Fingers alone must lock two sliding members of a caliper, each with one of these. The same piece should serve both places, so the yearly need is 3,000.

Heights are from the beam's upper edge. In the slider, an M4 x 0.7 thread runs through a rail from 2 to 6 mm, and the screw presses a bronze leaf 1.2 mm thick. In the carriage the rail runs from 1.6 to 6 mm and the leaf is 0.5 mm thick. Both leaves are 4.6 mm wide. The leaf is pinched on the beam, and the member's lower rail grips the opposite edge.

Each lock must hold 40 N along the beam with 0.15 N·m on the head. Both members are 10 mm thick with the thread in mid-thickness, and the tool must lie flat. Hands are wet and oily.

With 0.15 N·m an M4 screw pushes with about 0.15 / (0.2 x 0.004) = 188 N. Two rubbing faces at a coefficient of 0.15 hold 56 N, above the 40 N asked.

All of that force has to reach the leaf, so the head must never touch the rail. A 7 mm shank leaves 1.5 mm under the head in the carriage and 2.2 mm in the slider. The thread is 5.5 mm long and fills the rail in both places. Above it, a relief 3 mm in diameter gives the threading tool its run-out.

The tip is flat and 3 mm across, well inside the leaf's width. The head is 10 mm in diameter, flush with the members' faces, and 4.7 mm high under a slight crown; it is knurled for wet fingers. Stainless 303 turns easily from bar and stands coolant.

The part in FreeCAD (millimetres):

```python
"""Lock screw. The tip is z = 0. The head is knurled 0.3 mm deep and drawn plain, at its diameter over the knurl."""

import math

import FreeCAD as App
import Part
from FreeCAD import Vector

LOCK_D = 4
LOCK_L = 7
HEAD_D, HEAD_H, HEAD_CHAMFER, CROWN = 10, 4.7, 0.4, 0.5
UNDERCUT_D, UNDERCUT_L, TIP_CHAMFER = 3, 1.5, 0.5

r, head, top = LOCK_D / 2, HEAD_D / 2, LOCK_L + HEAD_H
rim = head - HEAD_CHAMFER
crown_r = (rim**2 + CROWN**2) / (2 * CROWN)
crown_mid = Vector(rim / 2, 0, top + CROWN - crown_r + math.sqrt(crown_r**2 - (rim / 2) ** 2))

outline = Part.makePolygon([
    Vector(0, 0, top + CROWN),
    Vector(0, 0, 0),
    Vector(r - TIP_CHAMFER, 0, 0),
    Vector(r, 0, TIP_CHAMFER),
    Vector(r, 0, LOCK_L - UNDERCUT_L),
    Vector(UNDERCUT_D / 2, 0, LOCK_L - UNDERCUT_L),
    Vector(UNDERCUT_D / 2, 0, LOCK_L),
    Vector(rim, 0, LOCK_L),
    Vector(head, 0, LOCK_L + HEAD_CHAMFER),
    Vector(head, 0, top - HEAD_CHAMFER),
    Vector(rim, 0, top),
])
crown = Part.Arc(Vector(rim, 0, top), crown_mid, Vector(0, 0, top + CROWN)).toShape()
profile = Part.Face(Part.Wire(outline.Edges + [crown]))

result = profile.revolve(Vector(0, 0, 0), Vector(0, 0, 1), 360)
Part.show(result)
```
